Four fittings, 120 a year, join a drone's plywood wing webs to the plate on which the wing sits, and the front two also anchor the parachute's 3 mm cords. With heights from that plate and distances forward from the web's front face, an M5 bolt comes up 12 mm forward and, at the front two, a 6 mm dowel 12 mm inboard of it; the rear web begins only 25.5 mm up, the front web has a strip on its lower edge that stands out 4.3 mm and ends 17 mm up, and both have a 4.2 mm locating hole at 40 mm, 6 mm inboard of the bolt, and are free to 60 mm. The front web is 1.5 mm thick, the rear one 1 mm. The bolt pulls with up to 240 N, and a cord enters level along the web, 18 mm up and 12 mm forward, and pulls upward with up to 275 N.

One shape should serve all four places, so it is symmetric, with two equal 6 mm holes, 10 mm deep and 12 mm apart. Either takes the dowel or a threaded insert for the bolt. Printed PA12 gives this shape without tooling.

The foot is 24 x 12 mm and 26 mm high. It stands 6 mm clear of the web, so it passes the front web's strip with 1.7 mm to spare. From 26 to 52 mm a plate 2 mm thick lies against the web, above the rear web's lower edge. A peg 4 mm across enters the locating hole and sets the height.

The bolt pulls 12 mm ahead of the web and would peel the plate off, so a gusset 2.4 mm thick and 16 mm deep at its foot joins them. At 240 N its edge sees about 11 MPa, low for this nylon.

The cord passes through a 4.5 mm eye with edges rounded to 2 mm, so it does not chafe. The eye lies 5.7 mm above the bolt's hole.

The model, in OpenSCAD:

```openscad
// Wing block. Pegged and bonded to a web's front face; one hole takes the bolt's insert. At the front two, the other takes a dowel and the eye a parachute cord.

$fn = 96;
eps = 0.01;

PLATE_T = 1.5;
GLUE = 0.1;  // bond line
BLOCK_W = 24;
BLOCK_D = 12;
BLOCK_OFF = 12;
BLOCK_PITCH = 12;
BLOCK_FOOT = 26;
BLOCK_H = 52;
BLOCK_PEG = [4, 40];  // diameter, height
BLOCK_BACK = 2;
BLOCK_SHELF = 3;
RIB_T = 2.4;
BOLT_INSERT_L = 8;
DOWEL_D = 6;
DOWEL_CHAMFER = 0.6;
BRIDLE_EYE_D = 4.5;
BRIDLE_EYE_Z = 18;
BRIDLE_EYE_R = 2;  // rounding of the eye's mouths

foot = [-BLOCK_OFF - BLOCK_D / 2, -BLOCK_OFF + BLOCK_D / 2];

// Extrudes a side profile, drawn as [y, z], evenly about x = 0.
module across(width) {
    rotate([90, 0, 90])
        linear_extrude(width, center = true)
            children();
}

module body() {
    across(BLOCK_W)
        polygon([
            [foot[0], 0],
            [foot[1], 0],
            [foot[1], BLOCK_FOOT - BLOCK_SHELF],
            [0, BLOCK_FOOT - BLOCK_SHELF],
            [0, BLOCK_H],
            [-BLOCK_BACK, BLOCK_H],
            [-BLOCK_BACK, BLOCK_FOOT],
            [foot[0], BLOCK_FOOT]
        ]);
}

// The rib runs 1 mm into the foot and the back.
module rib() {
    across(RIB_T)
        polygon([
            [foot[0], BLOCK_FOOT],
            [foot[0], BLOCK_FOOT - 1],
            [-BLOCK_BACK + 1, BLOCK_FOOT - 1],
            [-BLOCK_BACK + 1, BLOCK_H],
            [-BLOCK_BACK, BLOCK_H]
        ]);
}

module dowel_hole() {
    translate([0, 0, -eps]) {
        cylinder(d = DOWEL_D, h = BOLT_INSERT_L + 2 + eps);
        cylinder(r1 = DOWEL_D / 2 + DOWEL_CHAMFER + eps, r2 = DOWEL_D / 2,
                 h = DOWEL_CHAMFER + eps);
    }
}

// A hole along x that flares into a round at each mouth.
module bridle_eye() {
    mouth_r = BRIDLE_EYE_D / 2 + BRIDLE_EYE_R;
    rotate([0, 90, 0])
        rotate_extrude()
            difference() {
                translate([0, -BLOCK_W / 2 - eps])
                    square([mouth_r, BLOCK_W + 2 * eps]);
                hull()
                    for (side = [-1, 1])
                        translate([mouth_r, side * (BLOCK_W / 2 - BRIDLE_EYE_R)])
                            circle(r = BRIDLE_EYE_R);
            }
}

module peg() {
    translate([0, -1, BLOCK_PEG[1]])
        rotate([-90, 0, 0])
            cylinder(d = BLOCK_PEG[0], h = PLATE_T - GLUE + 1);
}

difference() {
    union() {
        body();
        rib();
        peg();
    }
    for (x = [-BLOCK_PITCH / 2, BLOCK_PITCH / 2])
        translate([x, -BLOCK_OFF, 0])
            dowel_hole();
    translate([0, -BLOCK_OFF, BRIDLE_EYE_Z])
        bridle_eye();
}
```
